Fitters reach the plugs in a robot's elbow through a window in the flat top of its sheet hood. The window is 150 mm long and 64 mm wide with 10 mm corners, and needs a lid that sheds spray. From the window's centre, four M4 clinch nuts are set in the hood at ±88 mm along and ±42 mm across. The flat top reaches 86 mm to each side before it bends down. The lid carries nothing but an occasional hand, and will be opened a few times in the robot's life. Plan for 300 a year.

The lid lies on flat sheet and is held at four corners, so a flat plate of 2 mm DC01 is stiff enough. It is laser-cut, tumbled and painted.

At 200 x 104 mm it laps the window by 25 mm at the ends and 20 mm along the sides. Water that creeps under the edge has that far to go before it reaches the opening. It still stays 34 mm inside the bends of the hood's top.

Four 4.5 mm holes match the clinch nuts, with half a millimetre of play for the spread of pressed-in nuts. At least 7.7 mm of sheet is left between each hole and the edge. The corners are rounded to 6 mm so that they don't catch sleeves or hands.

The part in CadQuery (millimetres):

```python
"""Hood lid."""

import cadquery as cq

CLEAR = {3: 3.4, 4: 4.5, 5: 5.5, 6: 6.6, 8: 9, 10: 11, 12: 13.5, 16: 17.5, 20: 22}


def corners(u, v, centre=(0, 0)):
    return [(centre[0] + i * u, centre[1] + j * v) for i, j in ((1, 1), (-1, 1), (-1, -1), (1, -1))]


HOOD_THICK = 2
LID_SIZE = (200, 104)
LID_SCREWS = (88, 42)

result = (
    cq.Workplane("XY")
    .rect(*LID_SIZE)
    .extrude(HOOD_THICK)
    .edges("|Z")
    .fillet(6)
    .faces(">Z")
    .workplane(origin=(0, 0, HOOD_THICK))
    .pushPoints(corners(*LID_SCREWS))
    .hole(CLEAR[4])
)
```
